Two latch shafts of the breaker's mechanism, one for tripping and one for closing, lie in line and meet in the middle. They need a common bearing there. Order quantity is 3,000 a year.

Positions are from the shafts' axis and the middle plane.

- Each shaft has a hardened journal of 5.9 that starts 0.5 from the middle, with a chamfer of 0.4 on its end. Its shoulder, 9.9 in diameter, stands at 5.1, with a fillet of 0.5 where the journal meets it. Each turns by 20 degrees, independently of the other.
- Above, a steel deck has its underside at 23, with a hole for one M5 screw straight over the axis. The screw reaches 9 below the deck's underside.
- Behind, a square bar has its front face at 8, from 11 up to the deck.

After a short circuit the trip shaft needs an estimated 155 N mm to turn. With friction of 0.15 at a radius of 5, that means up to about 200 N on it. Grease is renewed rarely, and the air is dusty.

Hardened journals that turn 20 degrees with little grease call for a softer partner that doesn't seize. Free-cutting brass does that, and it saws, drills and taps easily, so the bearing is a piece of flat bar 16 x 10, sawn 31 long.

The 10 is the width between the shafts' shoulders, less 0.1 on each side. One bore of 6 goes right through, so both shafts are in line without any setting. Chamfers of 0.6 at its mouths clear the shoulders' fillets. Even if one journal takes all 200 N on 3.5 of effective length, the pressure is 200 / (5.9 x 3.5) = 10 MPa, which is low for brass.

The block's top meets the deck at 23, and an M5 thread 13 deep takes the screw, with 7 of brass left above the bore. One screw alone would let the block twist. Its back, 8 behind the axis, lies against the square bar and prevents that.

The model, in FreeCAD:

```python
"""Latch bearing."""

import FreeCAD as App
import Part
from FreeCAD import Vector

SINK = 0.6  # chamfer at the bore's mouths
MOON_AT = (36, 259)
DECK_Z = 282

top = DECK_Z - MOON_AT[1]

piece = Part.makeBox(10, 16, top + 8, Vector(-5, -8, -8))
piece = piece.cut(Part.makeCylinder(6 / 2, 20, Vector(-10, 0, 0), Vector(1, 0, 0)))
piece = piece.makeChamfer(SINK, [e for e in piece.Edges if isinstance(e.Curve, Part.Circle)])
piece = piece.cut(Part.makeCylinder(5 / 2, top - 10, Vector(0, 0, 10)))

result = piece
Part.show(result)
```
